- The front frame of a robot's head. It holds a touch display and covers its edges.
- Datum: the centre of the front face; depths run backward.
- Display: body 322 x 188 mm and 5 mm thick. Its touch glass, 310 x 174 mm, stands 2.4 mm proud of the body and should lie level with the front face.
- A face camera with a 7.4 mm barrel at x -69, y 102, and a light sensor of 2.6 mm at x -46, y 102.
- Head shell behind: 340 x 233 mm with 27 mm corners, meeting this part at depth 10.
- A metal plate has its front face at depth 14. It is 3 mm thick and drilled for 2.9 x 9.5 mm tapping screws at x ±140, y ±103.
- Fingers press the glass with up to 30 N. Wiped daily, indoors.
- 1,500 a year.

The glass has to lie level with the frame, and that fixes the front wall. At 2.5 mm thick, with the display's body bonded behind it, the glass ends 0.1 mm below the face, plus the thickness of the tape. A tape 0.1 mm thick makes that 0.2 mm; a thick foam tape would sink the glass too far.

The window is 310.6 x 174.6 mm, 0.3 mm clear all round. Behind it the display's rim overlaps the frame by about 6 mm, which gives some 6,300 mm² for tape. A 30 N press in the middle pulls on that with only 0.005 MPa. At a corner of the glass it also tips the display, and the tape there feels about 0.02 MPa, which is still little for a short pull on acrylic tape.

The part is moulded in PC-ABS, face up, with 1.5° of draft on the sides and a 2.5 mm radius round the front edge. The rim is 10 mm deep and meets the shell on the same outline.

Four bosses, about 6 mm across, run back to depth 14 and stand on the metal plate. The screws come from behind, so none shows, and bite 6.5 mm into the bosses. Holes of 8 and 3 mm let the camera and sensor look out.

The model, in CadQuery:

```python
"""Bezel."""

import cadquery as cq

GAP = 0.3
HEAD_W = 340
HEAD_H = 233
HEAD_R = 27
HEAD_WALL = 2.5
BEZEL_D = 10
SCREEN = (310, 174)
FACE_CAMERA = (-69, 102)
FACE_SENSOR = (-46, 102)
FRAME_DEPTH = 14
BEZEL_SCREWS = [(140, -103), (140, 103)]
SIDES = (-1, 1)


def both(spots):
    """Each spot and its mirror image across x = 0."""
    return [(side * x, *rest) for x, *rest in spots for side in SIDES]


def oblong(w, h, r):
    return cq.Sketch().rect(w, h).vertices().fillet(r)


def spun(profile):
    """A body of revolution about z from corners (radius, z)."""
    return cq.Workplane("XZ").polyline(profile).close().revolve(360, (0, 0), (0, 1))


def make_bezel():
    back = cq.Workplane("XY", origin=(0, 0, -BEZEL_D))
    cavity = back.placeSketch(
        oblong(HEAD_W - 2 * HEAD_WALL, HEAD_H - 2 * HEAD_WALL, HEAD_R - HEAD_WALL)
    ).extrude(BEZEL_D - HEAD_WALL, taper=1.5)
    window = (
        cq.Workplane("XY")
        .placeSketch(oblong(SCREEN[0] + 2 * GAP, SCREEN[1] + 2 * GAP, 1))
        .extrude(-BEZEL_D)
    )
    post = spun([(1.22, -FRAME_DEPTH), (3, -FRAME_DEPTH), (3.15, -HEAD_WALL), (1.1, -HEAD_WALL)]).val()
    posts = cq.Workplane("XY").pushPoints(both(BEZEL_SCREWS)).eachpoint(lambda loc: post.moved(loc))

    return (
        back.placeSketch(oblong(HEAD_W, HEAD_H, HEAD_R))
        .extrude(BEZEL_D, taper=1.5)
        .faces(">Z")
        .edges()
        .fillet(HEAD_WALL)
        .cut(cavity)
        .cut(window)
        .union(posts)
        .copyWorkplane(cq.Workplane("XY"))
        .pushPoints([FACE_CAMERA])
        .hole(8)
        .pushPoints([FACE_SENSOR])
        .hole(3)
    )


result = make_bezel()
```
